The front panel of a driverless sweeper's body. Heights are above the road; sideways positions are from the middle.

- It joins 4 mm plastic side panels at 404 mm to each side, and ends under the hood, whose gap is centred at 645 high.
- Two headlamps: bodies 158 mm across, flanges 190, 290 to each side, 284 high.
- A camera (middle, 590 high) and the hood's lock (160 right, 606 high), both with 22 mm necks.
- A lidar, 103 mm across, looks out in the middle, 250 high. Its bracket, 92 wide, is screwed on from outside at 342 high.
- Fingers must reach under the hood's edge in the middle.
- The bumper struts' guides, 30 mm across, pass below, 175 to each side and 133 high. A cowl's foot in the middle ends 132 high.
- Sun, rain and knocks by hand; painted body colour. No budget for large moulds. 200 a year.

A panel 808 mm wide at 200 a year rules out an injection mould, so I vacuum form it from ABS, which needs one simple tool and takes paint well. The wall is 4 mm, like the side panels it is bonded to.

It is not flat but bowed to a radius of 4.5 m, 18 mm over its half width. A flat sheet of this size would show every wave and drum.

All openings are routed afterwards. The lamps get 162 mm holes, hidden by their flanges. The lidar's niche is 117 × 165 mm and reaches 356 high, so a driver gets to the bracket's screws. A notch in the top edge, 100 wide and 25 deep, lets fingers under the hood.

Below, the edge stays at 166, some 18 mm above the struts' guides. Only in the middle does it drop in a V to 122, and so backs the cowl's foot.

CAD program (FreeCAD, mm):

```python
"""Nose."""

import math
import FreeCAD as App
import Part
from FreeCAD import Vector

SIDES = (-1, 1)
HALF = 425
WALL = 4
SEAM_Y = 404
NOSE_X, NOSE_BOW_R, NOSE_R, EDGE_R, CREASE_R = -972, 4500, 80, 24, 31
TUCK_Z, TUCK_R = 135, 190
SKIRT_X = 405
BROW_Z = 166
TAIL_LINE = [(SKIRT_X, -20), (SKIRT_X, 555, 220), (528, 703, CREASE_R), (360, 978), (800, 978), (800, -20)]
ROOF_ROWS = [  # x, height in the middle, fall to the flank, height of the hood's crest
    (-1000, 787, 138, 14), (-850, 824, 112, 13), (-700, 861, 82, 9), (-550, 899, 70, 4), (-400, 926, 61, 0), (-250, 934, 50, 0),
    (-100, 931, 43, 0), (50, 924, 37, 0), (200, 916, 31, 0), (350, 906, 26, 0), (500, 894, 22, 0), (650, 880, 20, 0)]
CREST_Y, CREST_RUN = 130, 110
HOOD_GAP = 5
HOOD_FRONT = (-920, 645)
NOSE_TOP = HOOD_FRONT[1] - HOOD_GAP / 2
NECK_HOLE = 22.6
SEAM = 0.17
GRIP = (100, 25, 25)
LOCK_AT = (160, 606)
CHIN_Z = 122
NICHE = (116, 164, 274)
HEADLAMP_Y = 290
HEADLAMP_Z = 284
HEADLAMP_HOLE = 160
CAMERA_Z = 590

XZ = App.Placement(Vector(0, 0, 0), App.Rotation(Vector(1, 0, 0), 90))
YZ = App.Placement(Vector(0, 0, 0), App.Rotation(Vector(1, 1, 1), 120))


def outline(points, grow=0):
    """A closed outline through (x, y) corners; a third number rounds that corner. grow moves the whole outline outward."""
    if sum(a[0] * b[1] - a[1] * b[0] for a, b in zip(points, points[1:] + points[:1])) < 0:
        points = points[::-1]
    bends = []
    for before, (x, y, *radius), after in zip(points[-1:] + points, points, points[1:] + points[:1]):
        a = Vector(x - before[0], y - before[1], 0).normalize()
        b = Vector(after[0] - x, after[1] - y, 0).normalize()
        corner = Vector(x, y, 0) + Vector((a + b).y, -(a + b).x, 0) * (grow / (1 + a.dot(b)))
        turn = math.atan2(a.cross(b).z, a.dot(b))
        cut = max(radius[0] + grow * math.copysign(1, turn), 0) * math.tan(abs(turn) / 2) if radius else 0
        start, end = corner - a * cut, corner + b * cut
        bulge = (end - start).Length / 2 * math.tan(abs(turn) / 4)
        middle = (start + end) * 0.5 + (a - b).normalize() * bulge
        bends.append((start, middle, end))
    edges = []
    for (start, middle, end), following in zip(bends, bends[1:] + bends[:1]):
        if (end - start).Length > 1e-6:
            edges.append(Part.Arc(start, middle, end).toShape())
        if (following[0] - end).Length > 1e-6:
            edges.append(Part.LineSegment(end, following[0]).toShape())
    return Part.Face(Part.Wire(edges))


def edge_near(shape, point):
    return min(shape.Edges, key=lambda e: (e.CenterOfMass - point).Length)


def roof_height(row, y):
    _, height, fall, crest = row
    u, s = abs(y) / HALF, min(max((abs(y) - CREST_Y) / CREST_RUN, 0), 1)
    return height - fall * (0.45 * u ** 2 + 0.55 * u ** 8) - crest * s * s * (3 - 2 * s)


def skin(inset=0):
    """The body as one solid, or the room inside a wall of inset."""
    across = range(-440, 441, 40)
    sections = []
    for row, a, b in zip(ROOF_ROWS, ROOF_ROWS[:1] + ROOF_ROWS, ROOF_ROWS[1:] + ROOF_ROWS[-1:]):
        steep = lambda y: math.hypot(1, (roof_height(b, y) - roof_height(a, y)) / (b[0] - a[0]), roof_height(row, y + 0.5) - roof_height(row, y - 0.5))
        crown = [Vector(row[0], y, roof_height(row, y) - inset * steep(y)) for y in across]
        curve = Part.BSplineCurve()
        curve.interpolate(Points=crown, Parameters=[float(i) for i in range(len(crown))])
        sides = Part.makePolygon([crown[-1], Vector(row[0], across[-1], 0), Vector(row[0], across[0], 0), crown[0]])
        sections.append(Part.Wire([curve.toShape()] + sides.Edges))
    body = Part.makeLoft(sections, True, False, False, 8)

    # bowed nose
    bow = Part.makeBox(200, 900, 1100, Vector(NOSE_X - 100, -450, 0))
    bow = bow.cut(Part.makeCylinder(NOSE_BOW_R - inset, 1100, Vector(NOSE_X + NOSE_BOW_R, 0, 0)))
    body = body.cut(bow)

    tail = outline(TAIL_LINE, inset)
    tail.Placement = XZ
    tail.translate(Vector(0, -500, 0))
    body = body.cut(tail.extrude(Vector(0, 1000, 0)))

    # flanks, tucked under at the sill
    half, radius = HALF - inset, TUCK_R - inset

    def tuck(side, angle):
        angle = math.radians(angle)
        return Vector(-1100, side * (HALF - TUCK_R + radius * math.cos(angle)), TUCK_Z + radius * math.sin(angle))

    right = Part.Arc(tuck(1, -35), tuck(1, -17.5), tuck(1, 0)).toShape()
    left = Part.Arc(tuck(-1, 0), tuck(-1, -17.5), tuck(-1, -35)).toShape()
    top = Part.makePolygon([tuck(1, 0), Vector(-1100, half, 1100), Vector(-1100, -half, 1100), tuck(-1, 0)])
    sill = Part.LineSegment(tuck(-1, -35), tuck(1, -35)).toShape()
    flanks = Part.Face(Part.Wire([right] + top.Edges + [left, sill]))
    body = body.common(flanks.extrude(Vector(2200, 0, 0))).Solids[0]

    body = body.makeFillet(NOSE_R - inset, [edge_near(body, Vector(NOSE_X, 0, ROOF_ROWS[0][1]))])
    body = body.makeFillet(CREASE_R - inset, [edge_near(body, Vector(SKIRT_X, 0, 900))])
    sill_z = tuck(1, -35).z
    rim = [e for e in body.Edges
           if abs(e.CenterOfMass.y) > HALF - 50 and abs(e.CenterOfMass.z - TUCK_Z) > 1 and e.CenterOfMass.z > sill_z + 1]
    return body.makeFillet(EDGE_R - inset, rim)


def shell():
    return skin().cut(skin(WALL))


def nose_openings():
    """Lamp, camera, lock and lidar openings, the notch of the hood's grip and the V of the chin, seen from behind."""
    x, depth = NOSE_X - 10, 100

    def hole(y, z, radius):
        return Part.makeCylinder(radius, depth, Vector(x, y, z), Vector(1, 0, 0))

    def rounded_box(width, height, z, radius):
        box = Part.makeBox(depth, width, height, Vector(x, -width / 2, z - height / 2))
        return box.makeFillet(radius, [e for e in box.Edges if e.BoundBox.XLength > 1])

    chin = outline([(-HALF, 60), (HALF, 60), (HALF, BROW_Z), (130, BROW_Z, 40), (70, CHIN_Z, 40), (-70, CHIN_Z, 40), (-130, BROW_Z, 40), (-HALF, BROW_Z)])
    chin.Placement = YZ
    chin.translate(Vector(x, 0, 0))

    openings = [chin.extrude(Vector(depth, 0, 0))]
    openings += [hole(side * HEADLAMP_Y, HEADLAMP_Z, HEADLAMP_HOLE / 2 + 1) for side in SIDES]
    openings.append(hole(0, CAMERA_Z, NECK_HOLE / 2))
    openings.append(hole(LOCK_AT[0], LOCK_AT[1], NECK_HOLE / 2 + 0.2))
    openings.append(rounded_box(GRIP[0], 2 * GRIP[1], NOSE_TOP, 8))
    openings.append(rounded_box(NICHE[0] + 1, NICHE[1] + 1, NICHE[2], 20.5))
    return openings


half_width = SEAM_Y - SEAM
nose = shell().common(Part.makeBox(80, 2 * half_width, 540, Vector(NOSE_X - 40, -half_width, NOSE_TOP - 540)))
nose = nose.cut(nose_openings())

result = nose
Part.show(result)
```
